At each end of a slit air cylinder, this part holds down a sealing belt and a dust band, which are re-tensioned from above. x is from the barrel's end, y from the centre, and z from the seat in the head.

- Seat: y ±30.5, to x 34.5, with 5 mm corner radii. Beyond it only a channel of y ±8.6 is open.
- M3 threads in the seat at x 6 and 29, y ±23.
- On the seat lie a clamp's saddle and the band's end, together 1.06 mm high, to x 14 and y ±11. 
- The clamp's tongue runs on along y 0 to x 40. Its top drops from z 0.91 at x 17 to z −0.53 at x 21.
- Pressure is needed on the band at x 4.5, y ±5, and on the tongue at x 25 and 35.
- A cover lies above, at z 3.3 at its lowest.
- 4,000 a year.

The plate has to hold small threads in little height, so it is S355 steel, 3.04 mm thick, laser cut and then milled and tapped. Zinc plating protects it.

Set screws in the plate do the pressing. Over the tongue, M3 threads have the full 3.04 mm, about six turns. Over the band a pocket 1.16 mm deep makes room for saddle and band, and leaves 1.88 mm. M2 threads there still have more than four turns.

A tongue 16 mm wide reaches to x 39 inside the channel, because the second clamp point at x 35 lies beyond the seat. Four countersunk M3 screws hold the plate. Their heads lie flush, which keeps the top clear of the cover.

CAD program (CadQuery, mm):

```python
"""Head plate."""

import cadquery as cq

M2 = 2
M3 = 3
BAND_TOP = 60.5
BAND_T = 0.15
CLAMP_T = 0.91
SADDLE_HALF = 11
PLATE_Z = BAND_TOP - BAND_T - CLAMP_T
PLATE_T, PLATE_HALF, PLATE_FROM, PLATE_TO = 3.04, 30, 0.5, 34
TONGUE_HALF = 8
TONGUE_TO = 39
PLATE_ROOF = 60.6
PLATE_SCREWS = [(x, y) for x in (6, 29) for y in (-23, 23)]
BAND_SCREWS, CLAMP_SCREWS = [(4.5, -5), (4.5, 5)], [(25, 0), (35, 0)]
SADDLE_ROOM, SADDLE_ROOM_HALF, SADDLE_ROOM_R = 21, SADDLE_HALF + 0.3, 3.3  # the pocket under the head plate


def block(x_from, x_to, half, height):
    """A block on the XY plane, symmetric about the x axis."""
    return (
        cq.Workplane("XY")
        .moveTo((x_from + x_to) / 2, 0)
        .rect(x_to - x_from, 2 * half)
        .extrude(height)
    )


def head_plate_outline():
    body = (
        block(PLATE_FROM, PLATE_TO, PLATE_HALF, PLATE_T)
        .edges("|Z and >X").fillet(5)
        .edges("|Z and <X").fillet(2)
    )
    tongue = block(SADDLE_ROOM, TONGUE_TO, TONGUE_HALF, PLATE_T).edges("|Z and >X").fillet(2)
    roots = cq.selectors.BoxSelector(
        (PLATE_TO - 0.1, -TONGUE_HALF - 0.1, -1),
        (PLATE_TO + 0.1, TONGUE_HALF + 0.1, PLATE_T + 1),
    )
    return body.union(tongue).edges("|Z").edges(roots).fillet(0.5)


def saddle_room():
    return (
        block(-1, SADDLE_ROOM, SADDLE_ROOM_HALF, PLATE_ROOF - PLATE_Z)
        .edges("|Z and >X").fillet(SADDLE_ROOM_R)
    )


plate = (
    head_plate_outline()
    .cut(saddle_room())
    .faces(">Z").workplane(origin=(0, 0, 0))
    .pushPoints(BAND_SCREWS).hole(M2)
    .pushPoints(CLAMP_SCREWS).hole(M3)
    .pushPoints(PLATE_SCREWS).cskHole(3.4, 3.4 + 2 * 1.66, 90)  # countersunk for ISO 10642 M3
)

result = plate
```
